A hand lever shuts the folding joint of a drone arm by driving a link past dead centre. Datum: x outward from the joint's seam, z up from the arm's axis, mm, lever shut.

- Pivot: 5 pin at (-14, 29), in a lug 16 wide.
- Link: 4 pin at (57, 29), eye 8 wide. Its far end sits in a fork 12.3 wide at x 12, which rises to z 36.5.
- Rest: a post 16 wide, x 64.5 to 69.5, top at z 30.
- It carries a catch: 3 pin at (68, 34), blade 8 wide. The catch's pad, 16 wide, rises to z 38.2 beyond x 82. A 4.5 spring at x 76 ends at z 38.5.
- The link's thrust peaks at 1.3 kN; 3 kN from a wrong setting must not bend the lever.
- It swings 30 degrees up and 30 down, by gloved hand.
- Under it lies the joint's round sleeve, 44 across on the arm's axis and parted at the seam. The outer part folds down with fork and post, and only then can the lever swing below its rest.
- 900 a year, outdoors.

Link, fork and catch all lie under the lever, so it becomes a channel open below: a 3 mm web with its top at z 40, and side walls. It is milled from 7075-T6.

The thrust pulls along z 29, about 8 mm below the middle of the channel's section. At 1.3 kN the 85 mm² section sees 15 MPa in tension and about 125 in bending, together 140 at the walls' lower edge. At 3 kN that is about 320, still below yield.

Between the pins the walls are 1.8 mm thick and end at z 30. At the pivot and the link pin they reach down to 23.5, to surround the holes. The head is 30 mm wide, which gives the pivot 6.8 mm cheeks; the handle is 20.

The channel is 16.4 mm wide over lug and fork, then narrows to 8.4 to guide the link's eye and the catch. The shoulders left there land on the post. A shallow recess under the tip takes the pressed pad, and a 1.5 mm pocket holds the spring.

CAD program (CadQuery, mm):

```python
"""Lever. A channel that carries the link's thrust back to its pivot: 140 MPa as it passes centre, and it yields at 4.7 kN."""

import cadquery as cq

EDGE = 0.5
CREST_W = 16
LEVER_PIVOT, LEVER_PIN_D = (-14, 29), 5
LINK_PIN_D = 4
LINK_HEAD = (57, 29)  # 5.5 below the line through the lever's pivot and the link's far pin, which is at (12, 31): the link pulls the lever shut on an arm of 3.1, against 0.7 of friction
KEEPER_TOP = 30
LEVER_TOP, LEVER_WEB = 40, 3
LEVER_NOSE_X, LEVER_HEAD_X, LEVER_NECK_X, LEVER_TIP_X = -23, 3, 10, 94
LEVER_HEAD_W, LEVER_W = 30, 20
LEVER_NOSE_ROUND, LEVER_ROUND, LEVER_BEVEL = 6, 4.5, 1.2
CHEEK_Z, SKIRT_Z = 23.5, 30  # lower edge of the side walls, at the pins and between them
CHEEK_HEAD_X, CHEEK_TAIL_X = (-9, 2), (51, 74)
SIDE_PLAY = 0.4
NARROW_X, SADDLE_X = 50, 61.5  # the channel narrows to the link and the catch; the face that lands on the post begins
CHANNEL_ROUND = 2.5
RECESS_X, RECESS_DEPTH = 79.5, 1.2  # the catch's pad is pressed up into the lever's tip
EYE_W = 8
CATCH_PIVOT, CATCH_PIN_D = (68, 34), 3
TRIGGER_W = 16
SPRING_AT = (8, -4)
SPRING_POCKET = 1.5
SPRING_D = 4.5
WEB_Z = LEVER_TOP - LEVER_WEB

LEVER_HOLES = [(LEVER_PIVOT, LEVER_PIN_D), (LINK_HEAD, LINK_PIN_D), (CATCH_PIVOT, CATCH_PIN_D)]
SPRING_X = CATCH_PIVOT[0] + SPRING_AT[0]
CHANNEL_W, NARROW_W = CREST_W + SIDE_PLAY, EYE_W + SIDE_PLAY
LEVER_MOUTHS = [(CHANNEL_W, LEVER_NOSE_X, CHEEK_HEAD_X[1]), (NARROW_W, NARROW_X - CHANNEL_ROUND, SADDLE_X + CHANNEL_ROUND)]  # where lug and link are led in: width, from, to

head, neck = LEVER_HEAD_W / 2, LEVER_W / 2
edge = [(LEVER_NOSE_X, head), (LEVER_HEAD_X, head), (LEVER_NECK_X, neck), (LEVER_TIP_X, neck)]
ramp = SKIRT_Z - CHEEK_Z
cheeks = [(LEVER_NOSE_X, CHEEK_Z), (CHEEK_HEAD_X[0], CHEEK_Z), (CHEEK_HEAD_X[1], SKIRT_Z), (CHEEK_TAIL_X[0] - ramp / 2, SKIRT_Z),
          (CHEEK_TAIL_X[0], CHEEK_Z), (CHEEK_TAIL_X[1], CHEEK_Z)]

lever = (
    cq.Workplane("XY", origin=(0, 0, CHEEK_Z))
    .polyline([(x, -y) for x, y in edge] + edge[::-1])
    .close()
    .extrude(LEVER_TOP - CHEEK_Z)
    .edges("|Z and (not <X)")
    .fillet(LEVER_ROUND)
    .edges("|Z and <X")
    .fillet(LEVER_NOSE_ROUND)
    .faces(">Z")
    .edges()
    .chamfer(LEVER_BEVEL)
)

side = (
    cq.Workplane("XZ")
    .polyline(cheeks + [(CHEEK_TAIL_X[1], WEB_Z), (LEVER_TIP_X, WEB_Z), (LEVER_TIP_X, LEVER_TOP), (LEVER_NOSE_X, LEVER_TOP)])
    .close()
    .extrude(LEVER_HEAD_W, both=True)
    .edges("|Y")
    .filter(lambda e: e.Center().z < (SKIRT_Z + WEB_Z) / 2)
    .fillet(LEVER_ROUND)
)
lever = lever.intersect(side)

for top, width, x in ((WEB_Z, CHANNEL_W, NARROW_X - LEVER_TIP_X),  # channel for lug and fork
                      (WEB_Z, NARROW_W, 0),  # for the link's head and the catch
                      (KEEPER_TOP, CHANNEL_W, SADDLE_X),  # this face lands on the post
                      (WEB_Z + RECESS_DEPTH, TRIGGER_W + SIDE_PLAY, RECESS_X)):
    channel = (
        cq.Workplane("XY")
        .box(LEVER_TIP_X, width, LEVER_W, centered=(False, True, False))
        .edges("|Z")
        .fillet(CHANNEL_ROUND)
        .translate((x, 0, top - LEVER_W))
    )
    lever = lever.cut(channel)

for width, start, end in LEVER_MOUTHS:
    low, high = width / 2 + EDGE, width / 2 - EDGE
    mouth = (
        cq.Workplane("YZ", origin=(start, 0, CHEEK_Z))
        .polyline([(-low, 0), (low, 0), (high, 2 * EDGE), (-high, 2 * EDGE)])
        .close()
        .extrude(end - start)
    )
    lever = lever.cut(mouth)

lever = lever.cut(
    cq.Workplane("XY", origin=(SPRING_X, 0, WEB_Z)).circle((SPRING_D + EDGE) / 2).extrude(SPRING_POCKET)
)

for at, d in LEVER_HOLES:
    lever = lever.cut(cq.Workplane("XZ").center(*at).circle(d / 2).extrude(LEVER_HEAD_W, both=True))

result = lever
```
